This plate is the floor of a quadcopter's body: four arms clamp under it and the electronics stand on it. From the centre, with x aft, M3 screws pass at (±28.5, ±33.5) and (±92, ±14) through 10 mm wide arm roots below into standoffs above, 5 mm across at x = 92 and 5.5 mm elsewhere. Two camera cheeks stand at y = ±14, on M3 screws at x = −137 and −127. Boards on 20, 25.5 and 30.5 mm squares go at x = −58, 0 and 58, with M3 for the 30.5 squares, M2 for the others, and M3 also for the middle 20. The flight controller, on the middle 30.5 square, needs some isolation from motor vibration. Each motor, at (±92, ±127), lifts 20 N, and 178 mm propellers turn about it. It flies outdoors, and 1,500 are needed a year.

The plate has to reach from the cheek screws to the rear arm roots, so it is a long strip that widens only at the four middle roots. I rout it from 2.5 mm phenolic laminate, which gives every hole and window in one flat cut. The outline is rounded about 5 mm round each middle root, so the arm is clamped all round its screw.

The root and cheek holes are 3.2 mm. Board holes are 3.1 mm for M3 and 2.1 mm for M2. The plate has no slots round the screws of the middle 30.5 mm square. A bent slot, 1.6 mm wide, 5 mm from the screw on its two outer sides and running 6.5 mm past it, would leave the screw on a tab joined to the plate only toward the centre. Such a tab is too stiff to isolate the flight controller: it is 14.7 mm wide at its root, which passes about 1 mm from the screw. Even taken as 5 mm long, at 7 GPa, it gives 3 × 7,000 × 19.1 / 5³ = 3,200 N/mm, so 30 g of boards on four tabs would ring at about 3,300 Hz. Isolation starts only at 1.4 times that, about 4,700 Hz, and the propellers turn less than 600 times a second. The flight controller therefore sits on soft rubber grommets round these M3 screws. The screws are 22 mm long, which leaves 16 mm between their lower and upper nuts for the boards and grommets. How much vibration the grommets take out must be tested.

Windows round the front and rear board positions, most of them triangular, and two long slots toward the nose take out material. Their corners are rounded at 0.8 mm for the cutter.

CAD program (CadQuery, mm):

```python
"""Deck."""

import cadquery as cq

m3_clear = 3.2
deck_t = 2.5
motor_x = 92
root_x, root_y = 28.5, 33.5  # the four middle root screws
rail_y = 14  # front and rear root screws, and cheek screws
root_r = 5
window_r = 0.8
nose_x, tail_x = -142.3, motor_x + root_r
deck_outline = [(-138, 0, 22), (nose_x, 10.5, 3), (nose_x, 17.7, 2), (-68, 19.3, 130), (-29, 39.3, root_r), (0, 25.5, 40),
                (29, 39.3, root_r), (64, 19, 100), (tail_x, 19, root_r)]
deck_windows = [[(69, 4.2), (85.5, 4.2), (85.5, 12), (77, 12)], [(66.5, 14.2), (58.3, 8), (44.5, 21.3)], [(31.8, 4.2), (47, 4.2), (33.8, 18)]]
nose_slot = [(-132.5, 4.2), (-98.5, 4.2), (-98.5, 9.4), (-132.5, 9.4)]
bay_x = 58
stack_pitch, video_pitch, mini_pitch = 30.5, 25.5, 20  # the standard board patterns
board_holes = {stack_pitch: 3.1, video_pitch: 2.1, mini_pitch: 2.1}  # front and rear bay, for video transmitters
stack_holes = {**board_holes, mini_pitch: board_holes[stack_pitch]}  # middle bay: flight stacks take M3 on the 20 pattern too; rubber grommets isolate the flight controller
cheek_screws_x = (-137, -127)
SIDES = (-1, 1)
CORNERS = [(i, j) for i in SIDES for j in SIDES]
diagonal_roots = [(i * root_x, j * root_y) for i, j in CORNERS]
cross_roots = [(i * motor_x, j * rail_y) for i, j in CORNERS]


def rounded(corners, r=0):
    """A sketch inside corners (x, y) or (x, y, radius)."""
    points = [c[:2] for c in corners]
    shape = cq.Sketch().polygon([*points, points[0]])
    for x, y, *own in corners:
        if radius := own[0] if own else r:
            shape.reset().vertices(cq.selectors.NearestToPointSelector((x, y, 0))).fillet(radius)
    return shape.reset()


def flipped(corners, i=1, j=-1):
    return [(i * x, j * y, *r) for x, y, *r in corners]


def both_halves(half):
    return half + flipped([c for c in half if c[1]])[::-1]


def make_deck():
    windows = [rounded(flipped(w, i, j), window_r) for w in deck_windows for i, j in CORNERS]
    windows += [rounded(flipped(nose_slot, 1, j), window_r) for j in SIDES]
    screws = diagonal_roots + cross_roots + [(x, j * rail_y) for x in cheek_screws_x for j in SIDES]
    deck = (
        cq.Workplane("XY")
        .placeSketch(rounded(both_halves(deck_outline)))
        .extrude(deck_t)
        .cut(cq.Workplane("XY").placeSketch(*windows).extrude(deck_t))
        .pushPoints(screws)
        .circle(m3_clear / 2)
        .cutBlind(deck_t)
    )
    for x, holes in ((-bay_x, board_holes), (0, stack_holes), (bay_x, board_holes)):
        for pitch, d in holes.items():
            points = [(x + i * pitch / 2, j * pitch / 2) for i, j in CORNERS]
            deck = deck.pushPoints(points).circle(d / 2).cutBlind(deck_t)
    return deck


result = make_deck()
```
